Under each leg of a pallet stacker, two small wheels run one behind the other in a rocking frame. Two side plates make up that frame; this is one of them.

- Datum: the rocking pin, Ø20, 40 above the floor.
- Wheel axles, Ø20, at 52 ahead and 52 behind, on the same level.
- Wheels are Ø80 and 70 wide. The leg's side walls are 55 from the wheels' mid-plane, which leaves 20 on each side. Keep at least 5 of it next to the wheel for a spacer.
- Pin and axles must neither turn nor creep in the plates.
- The frame rocks by up to 5° each way.
- Load: 9.2 kN on the pin, shared by both plates.
- Stay at least 15 above the floor.
- 2,400 a year.

Each plate is a short beam, loaded in the middle and carried at its ends. S355 plate, 12 thick, fits the 20 of room with 7 for the spacer and 1 to the leg's wall.

The outline is 146 x 42 with corners of 14. It reaches 21 below the axles, which leaves 19 to the floor.

The three seats are laser cut and then reamed to 20, so pin and axles sit with little play. A 5 mm hole runs down through the plate at each seat. A cross pin there passes through the axle and stops it turning or creeping, with no nuts in the narrow gap.

These holes make the middle the weakest section, with 7 of thickness left and the 20 bore taken out. The moment is 4,600 / 2 x 52 = 120 Nm, which gives about 65 MPa.

The plate is symmetrical, so all four are the same.

The model, in CadQuery:

```python
"""Bogie plate."""

import cadquery as cq

BOGIE_PITCH = 52
BOGIE_T = 12
AXLE_D = 20

result = (
    cq.Workplane("XY")
    .box(2 * (BOGIE_PITCH + 21), 42, BOGIE_T, centered=(True, True, False))
    .edges("|Z")
    .fillet(14)
    .faces(">Z")
    .workplane()
    .rarray(BOGIE_PITCH, 1, 3, 1)
    .hole(AXLE_D)
    .copyWorkplane(cq.Workplane("XZ", origin=(0, 21, BOGIE_T / 2)))
    .rarray(BOGIE_PITCH, 1, 3, 1)
    .circle(5 / 2)
    .cutBlind(42)
)
```
